The protective earth of a mains-powered steel cabinet needs a firm landing place right behind its power inlet, inside a hollow wall. Design the piece that carries the earth stud.

Take the centre of the inlet's opening, on the wall's rear face, as datum. The stud is a weld stud, M6, 14 long, with a 13 mm flange. It points to the rear, on the opening's axis, with its seat 75 mm inside, so that a socket spanner reaches the nut through the 48 x 38 opening. The wall's steel floor is 39.8 mm below the axis, and its sides are 38.8 mm away on either side. The nut is tightened to 5 N m. The path to the cabinet must conduct at least as well as the 2.5 mm² copper wire that lands on it. Dry indoor air. 600 a year.

The stud must face the opening, while the wall's floor and sides run parallel to its axis, so the simplest shape is an angle: a foot on the floor and an upright for the stud. One bend in 1.2 mm DC01 makes it, and welding to the floor gives a joint that cannot work loose.

The upright is 30 wide and 52 high, which leaves 12 mm above the stud's axis and a full seat for the 13 mm flange. The foot is 20 long.

Tightening with 5 N m bends the upright in its own plane, where it is strong: 5,000 / (1.2 x 30² / 6) = 28 MPa. Steel conducts about an eighth as well as copper, so the 36 mm² section equals some 4.5 mm² of copper, more than the wire. The stud and its seat are masked when the wall is coated.

The model, in build123d:

```python
"""Earth tab.

The origin is on the wall's floor, midway across the tab, at the upright's face away from the opening:
76.2 mm inside the brief's datum and 39.8 mm below it. Y points to the opening, z up.
The stud is welded on at (0, 1.2, 39.8).
"""

from itertools import pairwise
from build123d import *

T = 1.2


def beside(points, d):
    """The line through the points, moved d to its left."""
    p = [Vector(q) for q in points]
    left = [(b - a).normalized().rotate(Axis.Z, 90) for a, b in pairwise(p)]
    return [q + (u + v) * d / (1 + u.dot(v)) for q, u, v in zip(p, left[:1] + left, left + left[-1:])]


def folded(points, length, plane=Plane.YZ, t=T, radii=None):
    """A sheet bent along the points, with the metal on their left."""
    with BuildPart() as sheet:
        with BuildSketch(plane):
            with BuildLine():
                FilletPolyline(beside(points, t / 2), radius=[r + t / 2 for r in radii or [t] * (len(points) - 2)])
            trace(line_width=t)
        extrude(amount=length / 2, both=True)
    return sheet.part


length = 30
foot = 20
depth = 52

result = folded([(0, depth), (0, 0), (foot, 0)], length)
```
